A machine cabinet has two side frames, tied together at five places by the same member. This is that member; x is measured from its middle.

- It spans the 624 mm between the side frames and is joined to them for good. They are mild steel, 40 mm high at the two low places and 100 mm at the three high ones.
- At the high places its top is level with the frames' top, and cover panels begin 42 mm below that.
- At the low places a floor tray lies on it, held by M5 screws at x = ±250 mm on its centre line. There is no access from below or inside.
- The worst place carries part of an electronics tower: 300 N, spread along the length.
- Five are needed per machine, 300 a year, and one design should serve all places.

One design for five places means that the tightest place rules. The panels leave 42 mm of height, so a 40 x 40 mm square tube with a 3 mm wall fits everywhere. It is S235, sawn square to 624 mm, welded in and coated with the body.

As a beam resting on its ends it sees 300 x 624 / 8 = 23,400 Nmm. With a section modulus of about 4,660 mm³ that is 5 MPa, and it sags by about 0.05 mm. There is no need for a deeper section.

The top wall has two 7 mm holes at x = ±250 mm for M5 rivet nuts, which are set from above because nothing can be held inside the tube. Three of the five beams do not use these holes. Drilling them all costs little, and it avoids a second part that could be welded into the wrong place.

CAD program (build123d, mm):

```python
"""Cross beam."""

from functools import cache
from build123d import *

RIVET_NUT = {5: (7, 8.5), 6: (9, 10), 8: (11, 13)}
CUT = Mode.SUBTRACT


def grid(us, vs):
    return [(u, v) for u in us for v in vs]


def both(v, about=0):
    return about - v, about + v


TUBE, TUBE_WALL = 40, 3
FRAME_X = 332  # middle of the posts
FRAME_IN = FRAME_X - TUBE / 2
TRAY_SCREWS = grid(both(250), both(298))


def top(pattern, z):
    return [Pos(x, y, z) for x, y in pattern]


SKETCH_PLANE = {"z": (Plane.XY, 1), "x": (Plane.YZ, 1), "y": (Plane.XZ, -1)}


def outline(points, plane=Plane.XY):
    """A polygon; a third number rounds that corner."""
    with BuildSketch(plane) as sketch:
        Polygon(*[p[:2] for p in points], align=None)
        for p in points:
            if len(p) > 2 and p[2]:
                fillet(sketch.vertices().sort_by_distance((p[0], p[1], 0))[0], p[2])
    return sketch.sketch


def prism(points, axis, start, end, mode=Mode.ADD):
    plane, sign = SKETCH_PLANE[axis]
    extrude(outline(points, plane.offset(sign * start)), end - start, dir=plane.z_dir * sign, mode=mode)


def corners(u, v, r=0):
    return [(u[0], v[0], r), (u[1], v[0], r), (u[1], v[1], r), (u[0], v[1], r)]


def block(x, y, z, r=0, along="z", mode=Mode.ADD):
    """A box between pairs of faces; r rounds the edges that run along one axis."""
    x, y, z = sorted(x), sorted(y), sorted(z)
    if r:
        u, v, w = {"z": (x, y, z), "x": (y, z, x), "y": (x, z, y)}[along]
        prism(corners(u, v, r), along, *w, mode=mode)
    else:
        with Locations((x[0], y[0], z[0])):
            Box(x[1] - x[0], y[1] - y[0], z[1] - z[0], align=Align.MIN, mode=mode)


def drill(seats, d, depth):
    with Locations(*seats):
        Hole(d / 2, depth)


def box_tube(x, y, z, wall, along):
    block(x, y, z, 2 * wall, along)
    block(*[v if name == along else (v[0] + wall, v[1] - wall) for name, v in zip("xyz", (x, y, z))], wall, along, CUT)


@cache
def make_cross_beam():
    with BuildPart() as beam:
        box_tube(both(FRAME_IN), both(TUBE / 2), both(TUBE / 2), TUBE_WALL, "x")
        drill(top({(x, 0) for x, _ in TRAY_SCREWS}, TUBE / 2), RIVET_NUT[5][0], TUBE_WALL)
    return beam.part


result = make_cross_beam()
```
